- A foot tread for a two-wheeled hand trolley. The operator steps on it to help tip a heavy load backward while he pulls the handle.
- It is carried by a steel cross tube, 20 mm in diameter. With the trolley upright, the tube lies 123 mm behind the wheel axle and 211 mm above the floor. On the left, its top is free from 160 to 325 mm from the trolley's middle.
- The trolley tips back by 35 degrees; the operator needs help most at the start.
- Load: 300 N from a shoe, anywhere on it.
- Used outdoors too, in rain and on wet floors; bare ankles may brush against it.
- One for each trolley, 200 a year.

A strip of 3 mm S235, 60 mm wide, gives the ball of a shoe enough to stand on. It is laser-cut, folded once and welded on top of the cross tube.

The fold is 55 degrees. With the trolley upright, the tread then slopes down to the rear by 20 degrees and ends about 53 mm behind the tube. It steepens as the trolley tips, so the foot helps at the start only, where the pull is greatest. Pressed at its middle, some 150 mm behind the axle, 300 N add 45 N m to the pull on the handle.

At the very tip, 300 N bend the strip with 300 × 54 / 90 = 180 MPa, below the 235 MPa of the steel; at the middle it is half of that. A longer tread would tip more easily but would bend.

The piece is small enough to tumble, which takes the sharpness off every edge. It is zinc-plated with the welded trolley.

A piece of coarse outdoor anti-slip tape, 50 mm wide and 40 mm long, is stuck on the tread after plating, 5 mm in from the sides and the free end. On smooth zinc a wet sole holds with a friction of some 0.2 to 0.3, which is good for a slope of 11 to 17 degrees, and the tread starts at 20. On the tape it holds with some 0.6, which is good for 31 degrees, and so for the first 11 degrees of the tip; by then the operator should take his foot off. Tape that has worn smooth must be renewed.

The two corners at the free end are cut with a radius of 10 mm. Tumbling alone would leave square ones pointed enough to hurt a bare ankle.

CAD program (FreeCAD, mm):

```python
"""Tab, drawn with the trolley tipped back by 35 degrees, which brings the cross tube level with the wheel axle, 150 behind it.
The origin is on the floor under the middle of the axle: x to the rear, y to the right, z up."""

import FreeCAD as App
import Part
from FreeCAD import Vector
from math import cos, radians, sin, tan

TROLLEY_R = 125
TRAY_T = 3
AXLE_D = 20
CROSS_X = 150
TAB_Y = (-238, -178)


def polar(radius, angle, centre=Vector(0, 0, 0)):
    return centre + Vector(radius * cos(radians(angle)), 0, radius * sin(radians(angle)))


top = TROLLEY_R + AXLE_D / 2 + TRAY_T / 2

# The section of a sheet that is folded, with the inside radius r, on its middle line
r = 4
turn = 55
start = Vector(CROSS_X - 10, TAB_Y[0], top)
corner = Vector(CROSS_X + 11, TAB_Y[0], top)
end = polar(54, -turn, corner)
setback = (r + TRAY_T / 2) * tan(radians(turn / 2))
centre = corner - Vector(setback, 0, r + TRAY_T / 2)

angles = (90, 90 - turn / 2, 90 - turn)
outer = [polar(r + TRAY_T, a, centre) for a in angles]
inner = [polar(r, a, centre) for a in angles]
start_outer = polar(TRAY_T / 2, 90, start)
start_inner = polar(-TRAY_T / 2, 90, start)
end_outer = polar(TRAY_T / 2, 90 - turn, end)
end_inner = polar(-TRAY_T / 2, 90 - turn, end)

section = Part.Wire([
    Part.LineSegment(start_outer, outer[0]).toShape(),
    Part.Arc(*outer).toShape(),
    Part.LineSegment(outer[2], end_outer).toShape(),
    Part.LineSegment(end_outer, end_inner).toShape(),
    Part.LineSegment(end_inner, inner[2]).toShape(),
    Part.Arc(*reversed(inner)).toShape(),
    Part.LineSegment(inner[0], start_inner).toShape(),
    Part.LineSegment(start_inner, start_outer).toShape(),
])
part = Part.Face(section).extrude(Vector(0, TAB_Y[1] - TAB_Y[0], 0))

# The free end's corners are rounded for bare ankles. After plating, anti-slip tape, 50 x 40, goes on the tread
corners = [e for e in part.Edges if abs(e.Length - TRAY_T) < 0.001]
corners.sort(key=lambda e: e.CenterOfMass.z)
part = part.makeFillet(10, corners[:2])

result = part
Part.show(result)
```
